On a 3 mm bracket at a drone's tail stands a 6 mm carbon rod that carries a 32 g satellite antenna with a compass inside, and this part fixes the rod to the bracket so that the compass keeps its heading. From the bracket's top face, the antenna's base is 80 mm up and the first cable tie round rod and lead is centred at 31 mm; the bracket has four 2.8 mm holes on a 19 mm circle, with M2.5 x 6 screws entering from below. Rotor vibration reaches 102 Hz, a landing adds 3 g, and one goes on each of 200 aircraft a year.

Aluminium is light and does not disturb a compass, so I turn the foot from it. It is round apart from four tapped holes, and 200 a year come easily from bar.

The landing load is small: 0.032 x 9.81 x 3 = 0.94 N, about 90 mm up, or 0.085 N m. Stiffness and a firm heading matter more, so the rod is bonded in and not clamped.

The socket is 26 mm high with a 3 mm floor, which gives 23 mm of bond and shortens the free rod. It ends below the first cable tie. The bore is 6.1 mm for a thin glue line.

The socket is 11 mm across and widens in a cone into a 26 mm flange. The flange is 3 mm thick and tapped through, which uses all of the 3 mm of screw that comes past the bracket.

The part in CadQuery (millimetres):

```python
"""Mast foot."""

import cadquery as cq

MAST_D = 6
MAST_SOCKET_D, MAST_FLANGE_D, MAST_FLANGE_T, MAST_PCD, MAST_FLOOR = 11, 26, 3, 19, 3
MAST_FOOT_H = 26


def socket_outline(height):
    r, flange = MAST_SOCKET_D / 2, MAST_FLANGE_D / 2
    return [(flange, 0), (flange, MAST_FLANGE_T), (r + 1.5, MAST_FLANGE_T), (r, MAST_FLANGE_T + 3), (r, height - 0.5), (r - 0.5, height)]


height = MAST_FOOT_H

bore = MAST_D / 2 + 0.05
socket = (
    cq.Workplane("XZ")
    .polyline([(0, 0), *socket_outline(height), (bore, height), (bore, MAST_FLOOR), (0, MAST_FLOOR)])
    .close()
    .revolve(360, (0, 0, 0), (0, 1, 0))
    .faces("<Z")
    .workplane(origin=(0, 0, 0))
    .polarArray(MAST_PCD / 2, 45, 360, 4)
    .hole(2 * 1.25)
)

result = socket
```
